- Housing of a robot's three-jaw air gripper. Datum: mounting face; angles from jaw one. 500 a year.
- Rear cap: Ø82, 8 thick, spigot Ø56.88 to height 12. On Ø72: M4 screws at 0/90/180/270°, the robot's M5 screws at ±45/±135°, a 5 mm dowel at 120°, air holes at 15/−105°.
- Piston: Ø55.6, sweeps heights 13–30.2; its hub stops at 26. Springs, Ø39 outside and Ø24.2 inside, seat at 37.
- Rod: Ø15.91, with a 16 × 20 × 3 lip seal. On its front end, the wedge that drives the jaws: three lobes in the jaws' slots, 7.6 wide, out to Ø45, sweeping heights 39.5–61.7.
- Jaws at 0/120/240°: necks 11.9 wide, wings 22.4 × 4.9 centred at 54, sliding out 8.1. Cams below them: 11.4 wide, down to 34.4.
- Cover: Ø44.2 × 1.5, top at 64, M3 screws on Ø36.
- G1/8 air; 4 mm C-slot and M5 × 0.5 switches.
- 6.5 bar; 600 N outward per jaw at height 96; oil mist. Must be light.

One piece has to be cylinder, rod guide and jaw guide, and it has to be light. I turn and mill it from 7075-T6 bar and hard anodise it, so that steel jaws can slide on it.

The Ø56 cylinder and the Ø16 rod bore are both bored from the rear, which keeps them in line. A Ø23 neck reaches back to height 26 inside the springs. It guides the rod and stops the piston without adding length.

Each T-slot is 23 × 5 mm, which leaves 0.1 mm of play over the wings' thickness before coating. Small reliefs clear the roots of the wings. Below it, the 12 mm slot is deepened to height 34 for the cam.

At Ø82 there is 2.5 mm of metal outside the M5 threads. Three scallops with floors at height 34 take out weight between the jaws. Two of them also give access to the inductive switch ports.

CAD program (CadQuery, mm):

```python
"""Body."""

from math import cos, pi, radians, sin, sqrt
import cadquery as cq

BODY_D = 82
CAP_T = 8
FRONT_Z = 64
NOSE_LENGTH, NOSE_DROP = 5, 1
GROOVE_Z, GROOVE_W, GROOVE_D, GROOVE_R = 30, 3, 79.6, 0.75
EDGE = 0.3  # broken edges and the mouths of holes
LEAD = 0.5  # lead-in chamfers
JAW_ANGLES = (0, 120, 240)  # first, second and third jaw
SCALLOP_ANGLES = (-45, 45)  # they save weight, and lay the switch ports open
BACK_SCALLOP_ANGLE, BACK_SCALLOP_SUNK = 180, 6  # a third, in the wide bay between the other two jaws, lies that much deeper
SCALLOP_FLANK, SCALLOP_R, SCALLOP_Z, SCALLOP_BLEND = 19.5, 12.5, 34, 1.5
RIB_Z, RIB_PITCH, RIB_W, RIB_DEPTH, RIBS = 35.8, 0.8, 0.4, 0.1, 35  # the cutter's ribs in the scallops, square
FLAT_X, FLAT_Z, FLAT_END_Z = 40, 22.5, 35  # seat of a proximity switch's bracket, behind each slot
BRACKET_M, BRACKET_Z = 4, 27.5
BRACKET_THREAD = 5
PROBES = {"open": (-1, 20.5, 41, 7),  # the jaw's keel uncovers it at 5 mm of the stroke
          "shut": (1, 28.5, 37.5, 6.5)}  # the cam covers it only within 1 mm of shut
PROBE_M = 5
PROBE_PITCH = 0.5
PROBE_SEAT_Y = 18
PROBE_THREAD = 13.5
PROBE_CORE, PROBE_DRILL = PROBE_M - PROBE_PITCH, PROBE_THREAD + 2 * PROBE_PITCH
LOCK_M, LOCK_L, LOCK_Y = 3, 5, 15  # in place of a nut, a nylon-tipped set screw locks each switch from the front face
PCD = 72
CAP_SCREW_ANGLES = (0, 90, 180, 270)
CAP_SCREW_M = 4
CAP_THREAD = 10
MOUNT_ANGLES = (-45, 45, 135, 225)
MOUNT_M, MOUNT_THREAD = 5, 12  # blind: all four screws come through the adapter, from behind
DOWEL_ANGLE, DOWEL_D = 120, 5  # for ISO 2338 pins: one clocks the cap, the adapter's goes in behind it
DOWEL_DEPTH = 5.5
DOWEL_FIT = 0.02
REAM_PILOT, REAM_ROOM = 4.8, 0.8  # the drilled hole runs on below the reamed one
NOTCH_W, NOTCH_R = 6, 38.5
NOTCH_ANGLES, KEYHOLE_ANGLES = (-15, 75), (-75, 105)  # U-notches and round notches in the cap's rim, for the switches' cables
CLIP_ANGLE, CLIP_M = NOTCH_ANGLES[0], 2.5  # thread in that notch's floor, for the user's cable clip
CLIP_THREAD = 5
SWITCH_ANGLES = (NOTCH_ANGLES[1], KEYHOLE_ANGLES[1])
C_SLOT_D, C_SLOT_SLIT, C_SLOT_END_Z = 4.25, 3, 38
PORTS = {"close": (-75, 21), "open": (-105, 16)}  # angle, height
PORT_D = 9.728
PORT_CORE = 8.8
PORT_SPOT_D, PORT_SPOT_X, PORT_FLOOR_X = 15, 40.2, 30
PORT_THREAD = 8.8  # 7 of it is full thread, for the studs of ISO 16030 fittings
JET_D, JET_Z = 2, 12.8  # from the opening port into the room behind the piston
REAR_PORTS = {"close": 15, "open": -105}
DUCT_D, DUCT_R, DUCT_END_Z = 2.5, 32, 30  # drillings along the cylinder wall
DUCT_PLUG_M = 3
DUCT_THREAD = 4.5
WINDOW_D, WINDOW_R, WINDOW_H = 15, 25, 2  # open the closing ducts into the cylinder
FACE_RING, FACE_CORD, FACE_RING_R, FACE_RING_DEPTH = 7, 1.5, 34.5, 1.15
BORE_D = 56
FLOOR_Z, FLOOR_R = 30.7, 0.8
NECK_D, NECK_Z = 23, 26  # the neck stands out of the cylinder's floor, and guides the rod over 13 mm
SPIGOT_D = 57
MOUTH_Z, MOUTH_CONE, MOUTH_LEAD = 13.8, 1, 0.8  # the spigot's seat runs on past the air inlet, to spare the piston seal
ROD_D = 16
ROD_SEAL_D = 20
ROD_SEAL_Z = 27.3
ROD_SEAL_W = 3.3
SEAT_D, SEAT_Z, SEAT_R = 40, 37, 0.5
SLOT_W, SLOT_Z = 12, 34
GUIDE_W, GUIDE_H, GUIDE_Z, GUIDE_LEAD = 23, 5, 54, 0.8  # the T-slot, its middle, and the chamfer round its mouth
ROOT_RELIEF = 0.25
ROOM_D, ROOM_Z, CAM_WAY_X = 24, 39, 28
COVER_D = 45
COVER_T = 1.5
COVER_SCREW_M = 3
COVER_PCD = 36
COVER_THREAD = 8
COVER_ANGLES = tuple(a + 60 for a in JAW_ANGLES)
PITCH = {2: 0.4, 2.5: 0.45, 3: 0.5, 4: 0.7, 5: 0.8, 6: 1}
CORE = {2: 1.6, 2.5: 2.05, 3: 2.5, 4: 3.3, 5: 4.2, 6: 5}
CLEAR = {2: 2.4, 3: 3.4, 4: 4.5, 5: 5.5, 6: 6.4}
R = BODY_D / 2


def polar(r, angle):
    return r * cos(radians(angle)), r * sin(radians(angle))


def turn(angle):
    return cq.Location((0, 0, 0), (0, 0, 1), angle)


def front(r, angles, z):
    """Places on a face that looks toward the jaws."""
    return [cq.Location((*polar(r, a), z)) for a in angles]


def rear(r, angles, z):
    """Places on a face that looks toward the robot."""
    return [place * cq.Location((0, 0, 0), (1, 0, 0), 180) for place in front(r, angles, z)]


def side(x, angle, z):
    """A place on the outside, with its z pointing away from the axis."""
    return turn(angle) * cq.Location((x, 0, z), (0, 1, 0), 90)


def at(places, tool):
    """Copies of a tool at the given places."""
    return cq.Workplane().newObject([tool.val().moved(place) for place in places])


def drill_depth(m, thread):
    return thread + 3 * PITCH[m]


def turned(profile):
    """Revolves (radius, height) corners about z; a third size rounds its corner."""
    corners = [corner[:2] for corner in profile]
    section = cq.Sketch().polygon([*corners, corners[0]])
    for r, z, radius in (corner for corner in profile if len(corner) == 3):
        section = section.vertices(cq.selectors.NearestToPointSelector((r, z, 0))).fillet(radius).reset()
    return cq.Workplane("XZ").placeSketch(section).revolve(360, (0, 0, 0), (0, 1, 0))


def hole(*steps, lead=EDGE):
    """A hole with a chamfered mouth, from the origin down; each step is (diameter, depth)."""
    outline = [(0, 0)]
    if lead:
        outline.append((steps[0][0] / 2 + lead, 0))
    top = -lead
    for d, depth in steps:
        outline += [(d / 2, top), (d / 2, -depth)]
        top = -depth
    return turned([*outline, (0, top)])


def tapped(m, thread):
    return hole((m, thread), (CORE[m], drill_depth(m, thread)), lead=EDGE / 2)


def outward(x, z, length, width, height):
    """A box that runs from x outward, and from z up."""
    return cq.Workplane(origin=(x, 0, z)).box(length, width, height, centered=(False, True, False))


def scallop_room(deeper, height, blend=0):
    """What a scallop takes away: a rounded square corner that opens toward x."""
    size = 4 * SCALLOP_R
    room = (
        cq.Workplane()
        .rect(size + 2 * deeper, size + 2 * deeper)
        .extrude(height)
        .edges("|Z")
        .fillet(SCALLOP_R + deeper)
    )
    if blend:
        room = room.faces("<Z").edges().fillet(blend)
    return room.rotate((0, 0, 0), (0, 0, 1), 45).translate(((SCALLOP_FLANK + size / 2) / cos(pi / 4), 0, 0))


def flare(x, width):
    """Outline of the chamfers that open a slot of that width, from x outward."""
    half = width / 2
    return [(x - half, 0), (x + half, -width), (x + half, width)]


def slot_mouth():
    """What the chamfers take away round the end of a slot that opens toward x."""
    tip = R - GUIDE_LEAD - GUIDE_H / 2
    guide_end = sqrt(R**2 - (GUIDE_W / 2)**2) - GUIDE_LEAD
    return (
        turned([(tip, GUIDE_Z), (tip + GUIDE_H, GUIDE_Z - GUIDE_H), (tip + GUIDE_H, GUIDE_Z + GUIDE_H)])
        .intersect(cq.Workplane().polyline(flare(guide_end, GUIDE_W)).close().extrude(FRONT_Z))
        .union(
            cq.Workplane(origin=(0, 0, FLAT_END_Z))
            .polyline(flare(FLAT_X, SLOT_W))
            .close()
            .extrude(FRONT_Z)
        )
    )


BODY_OUTSIDE = [
    (R - EDGE, CAP_T), (R, CAP_T + EDGE), (R, GROOVE_Z - EDGE), (R - EDGE, GROOVE_Z), (GROOVE_D / 2, GROOVE_Z, GROOVE_R),
    (GROOVE_D / 2, GROOVE_Z + GROOVE_W, GROOVE_R), (R - EDGE, GROOVE_Z + GROOVE_W), (R, GROOVE_Z + GROOVE_W + EDGE),
    (R, FRONT_Z - NOSE_LENGTH), (R - NOSE_DROP, FRONT_Z)]
BODY_INSIDE = [
    (COVER_D / 2, FRONT_Z), (COVER_D / 2, FRONT_Z - COVER_T), (ROOM_D / 2, FRONT_Z - COVER_T), (ROOM_D / 2, ROOM_Z),
    (ROD_D / 2 + LEAD, ROOM_Z), (ROD_D / 2, ROOM_Z - LEAD),
    (ROD_D / 2, ROD_SEAL_Z + ROD_SEAL_W), (ROD_SEAL_D / 2, ROD_SEAL_Z + ROD_SEAL_W), (ROD_SEAL_D / 2, ROD_SEAL_Z), (ROD_D / 2, ROD_SEAL_Z),
    (ROD_D / 2, NECK_Z + EDGE), (ROD_D / 2 + EDGE, NECK_Z), (NECK_D / 2 - LEAD, NECK_Z), (NECK_D / 2, NECK_Z + LEAD),
    (NECK_D / 2, SEAT_Z, SEAT_R), (SEAT_D / 2, SEAT_Z, SEAT_R), (SEAT_D / 2, FLOOR_Z),
    (BORE_D / 2, FLOOR_Z, FLOOR_R), (BORE_D / 2, MOUTH_Z + MOUTH_CONE),
    (SPIGOT_D / 2, MOUTH_Z), (SPIGOT_D / 2, CAP_T + MOUTH_LEAD), (SPIGOT_D / 2 + EDGE, CAP_T)]
SCALLOPS = [*[turn(a) for a in SCALLOP_ANGLES], turn(BACK_SCALLOP_ANGLE) * cq.Location((-BACK_SCALLOP_SUNK, 0, 0))]
CLOSING_DUCTS = (PORTS["close"][0], REAR_PORTS["close"])
PROBE_SEATS = [cq.Location((x, flank * PROBE_SEAT_Y, z), (1, 0, 0), -flank * 90) for flank, x, z, _ in PROBES.values()]
LOCK_TOPS = [(x, flank * LOCK_Y, z + PROBE_M / 2 + LOCK_L) for flank, x, z, _ in PROBES.values()]

scallop, rib_groove, mouth = scallop_room(0, FRONT_Z, SCALLOP_BLEND), scallop_room(RIB_DEPTH, RIB_W), slot_mouth()
body = turned(BODY_OUTSIDE + BODY_INSIDE)

# Jaw slots, their T-slots, the deeper ways of the cams, the bracket seats, and the chamfers round the slots' ends
jaw_rooms = [
    outward(0, ROOM_Z, BODY_D, SLOT_W, FRONT_Z),
    outward(0, GUIDE_Z - GUIDE_H / 2, BODY_D, GUIDE_W, GUIDE_H),
    outward(0, GUIDE_Z - GUIDE_H / 2 - ROOT_RELIEF, BODY_D, SLOT_W + 2 * ROOT_RELIEF, GUIDE_H + 2 * ROOT_RELIEF),
    outward(CAM_WAY_X, SLOT_Z, R, SLOT_W, ROOM_Z - SLOT_Z),
    cq.Workplane(origin=(CAM_WAY_X, 0, SLOT_Z)).circle(SLOT_W / 2).extrude(ROOM_Z - SLOT_Z),
    outward(FLAT_X, FLAT_Z, R, R, FLAT_END_Z - FLAT_Z),
    mouth,
]
for angle in JAW_ANGLES:
    for room in jaw_rooms:
        body = body.cut(room.rotate((0, 0, 0), (0, 0, 1), angle))
body = body.cut(at([side(FLAT_X, a, BRACKET_Z) for a in JAW_ANGLES], tapped(BRACKET_M, BRACKET_THREAD)))
body = body.cut(at(front(COVER_PCD / 2, COVER_ANGLES, FRONT_Z - COVER_T), tapped(COVER_SCREW_M, COVER_THREAD)))

# Holes of the rear face
body = body.cut(at(rear(PCD / 2, CAP_SCREW_ANGLES, CAP_T), tapped(CAP_SCREW_M, CAP_THREAD)))
body = body.cut(at(rear(PCD / 2, MOUNT_ANGLES, CAP_T), tapped(MOUNT_M, MOUNT_THREAD)))
dowel_hole = hole((DOWEL_D - DOWEL_FIT, DOWEL_DEPTH), (REAM_PILOT, DOWEL_DEPTH + REAM_ROOM))
body = body.cut(at(rear(PCD / 2, [DOWEL_ANGLE], CAP_T), dowel_hole))
body = body.cut(at(rear(NOTCH_R, [CLIP_ANGLE], CAP_T), tapped(CLIP_M, CLIP_THREAD)))

# C-slots: a bore, and the slit that opens it
body = body.cut(at(rear(NOTCH_R, SWITCH_ANGLES, CAP_T), hole((C_SLOT_D, C_SLOT_END_Z - CAP_T), lead=0)))
slit = cq.Workplane().slot2D(2 * (C_SLOT_END_Z - CAP_T - LEAD), C_SLOT_SLIT).extrude(NOTCH_W)
body = body.cut(at([side(NOTCH_R, a, CAP_T) for a in SWITCH_ANGLES], slit))

# Ports and air ducts
port_places = [side(PORT_SPOT_X, *port) for port in PORTS.values()]
body = body.cut(at(port_places, cq.Workplane().circle(PORT_SPOT_D / 2).extrude(R - PORT_SPOT_X + 1)))
body = body.cut(at(port_places, hole((PORT_D, PORT_THREAD), (PORT_CORE, PORT_SPOT_X - PORT_FLOOR_X))))
jet = hole((JET_D, PORT_FLOOR_X - BORE_D / 2 + 1), lead=0)
body = body.cut(at([side(PORT_FLOOR_X, PORTS["open"][0], JET_Z)], jet))
body = body.cut(at(rear(DUCT_R, CLOSING_DUCTS, CAP_T), hole((DUCT_D, DUCT_END_Z - CAP_T), lead=0)))
body = body.cut(at(rear(WINDOW_R, CLOSING_DUCTS, FLOOR_Z - WINDOW_H), hole((WINDOW_D, WINDOW_H), lead=0)))
body = body.cut(at(rear(DUCT_R, [PORTS["close"][0]], CAP_T), hole((DUCT_PLUG_M, DUCT_THREAD), lead=EDGE / 2)))
body = body.cut(at(rear(DUCT_R, [REAR_PORTS["open"]], CAP_T), hole((DUCT_D, PORTS["open"][1] - CAP_T), lead=0)))
face_ring = hole((FACE_RING + 2 * FACE_CORD, FACE_RING_DEPTH), lead=0)
body = body.cut(at(rear(FACE_RING_R, REAR_PORTS.values(), CAP_T), face_ring))

# Switch ports, and the holes of their lock screws
for seat, (*_, bore) in zip(PROBE_SEATS, PROBES.values()):
    body = body.cut(at([seat], cq.Workplane().circle(bore / 2).extrude(R)))
    body = body.cut(at([seat], hole((PROBE_M, PROBE_THREAD), (PROBE_CORE, PROBE_DRILL), lead=EDGE / 2)))
for x, y, z in LOCK_TOPS:
    body = body.cut(hole((CLEAR[LOCK_M], FRONT_Z - z)).translate((x, y, FRONT_Z)))
    body = body.cut(hole((LOCK_M, LOCK_L + PROBE_M / 2), lead=0).translate((x, y, z)))

# Scallops and their ribbed walls
body = body.cut(at([place * cq.Location((0, 0, SCALLOP_Z)) for place in SCALLOPS], scallop))
rib_places = [place * cq.Location((0, 0, RIB_Z + k * RIB_PITCH)) for place in SCALLOPS for k in range(RIBS)]
body = body.cut(at(rib_places, rib_groove))

result = body
```
